On a hand tensioner for steel strap, this part guides the strap's near edge, the far edge running at y = 0 (y away from the near side; x rearward and z up from the shaft axis). It sits on a 19 mm sleeve (y -32.5 to -11.5) round the shaft, outside a frame wall that spans y -19.5 to -11.5 and has flats 12.7 mm behind and below the axis to stop it turning. Inside that wall a toothed feedwheel of 16.1 mm radius turns on the shaft, at y -11.25 to -0.25. The guide must suit strap 9.5, 12.7, 15.9 and 19.05 mm wide, by being refitted and locked on the sleeve, and strap must not slip under it: the foot's top is at z -17, with a notch down to z -18 at x -19.5 to -5, which at x -16 to -9.5 runs on inward to y -9. Loads are light, but it gets knocked about outdoors; 4,000 a year.

Four widths from one piece call for two guiding faces, so I put two lugs a quarter turn apart on a ring 13 mm wide. With the lower lug in use, its inner face at y -19.5 leaves 19.5 mm. Turned a quarter, a finger behind the other lug reaches in to y -10 and leaves 10 mm. Locked 3.2 or 6.4 mm further out, it leaves 13.2 or 16.4 mm.

A key on that second lug lies 0.25 mm from the frame's flat, behind it or below it, and stops the guide turning. The lower lug has a toe and the finger is as long: both reach 17.7 mm below the axis, so they dip 0.7 mm into the notch and strap cannot creep under. A 4 mm hole up through the lower lug takes a set screw that locks on the sleeve.

The shape is investment cast in steel with one direction of draw, then tapped, reamed to 19.05 mm and blackened.

CAD program (CadQuery, mm):

```python
"""Strap guide."""

import math
import cadquery as cq

GAP = 0.25                                # side play between pieces that pass each other
EDGE = 0.8                                # radius of cast edges
BUSH_D = 19.05
NEAR_Y = (-19.5, -11.5)
KEY_FLAT = 12.7
GUIDE_W, GUIDE_R, LUG_REACH, LUG_BACK, LUG_TOP = 13, 12.5, 16, 7, 4.7
TOE_W, TOE_H = 7, 1.7
KEY_Z, FINGER_W, FINGER_Y = (-13.5, 3), 3, -10            # behind the rear lug
LOCK_D = 4
LOCK_Y = -23.5

GUIDE_Y = NEAR_Y[0] - GUIDE_W

toe_x = TOE_W - GUIDE_R
back = math.sqrt(GUIDE_R**2 - LUG_BACK**2)                # where the lugs run into the round
top = math.sqrt(GUIDE_R**2 - LUG_TOP**2)
crotch = GUIDE_R * math.sqrt(0.5)
mid_y = GUIDE_Y + GUIDE_W / 2

guide = (
    cq.Workplane("XZ", origin=(0, GUIDE_Y, 0))
    .moveTo(-GUIDE_R, 0)
    .lineTo(-GUIDE_R, -LUG_REACH - TOE_H)
    .lineTo(toe_x, -LUG_REACH - TOE_H)
    .lineTo(toe_x, -LUG_REACH)
    .lineTo(LUG_BACK, -LUG_REACH)
    .lineTo(LUG_BACK, -back)
    .threePointArc((crotch, -crotch), (back, -LUG_BACK))
    .lineTo(LUG_REACH, -LUG_BACK)
    .lineTo(LUG_REACH, LUG_TOP)
    .lineTo(top, LUG_TOP)
    .threePointArc((0, GUIDE_R), (-GUIDE_R, 0))
    .close()
    .extrude(-GUIDE_W)
    .edges(
        cq.selectors.NearestToPointSelector((LUG_BACK, mid_y, -back))
        + cq.selectors.NearestToPointSelector((back, mid_y, -LUG_BACK))
        + cq.selectors.NearestToPointSelector((top, mid_y, LUG_TOP))
    )
    .fillet(3)
    .faces("<Y").edges().fillet(EDGE)
)

# key, which lies against the frame, and finger
key_corner = (KEY_FLAT + GAP, NEAR_Y[0], KEY_Z[0])
key = cq.Workplane("XY", origin=key_corner).box(
    LUG_REACH - KEY_FLAT - GAP, NEAR_Y[1] - NEAR_Y[0], KEY_Z[1] - KEY_Z[0], centered=False
)
finger = cq.Workplane("XY", origin=key_corner).box(
    LUG_REACH + TOE_H - KEY_FLAT - GAP, FINGER_Y - NEAR_Y[0], FINGER_W, centered=False
)

bore = cq.Workplane("XZ", origin=(0, GUIDE_Y, 0)).circle(BUSH_D / 2).extrude(-GUIDE_W)
lock = cq.Workplane("XY", origin=(0, LOCK_Y, -LUG_REACH)).circle(LOCK_D / 2).extrude(LUG_REACH)

result = guide.union(key).union(finger).cut(bore).cut(lock)
```
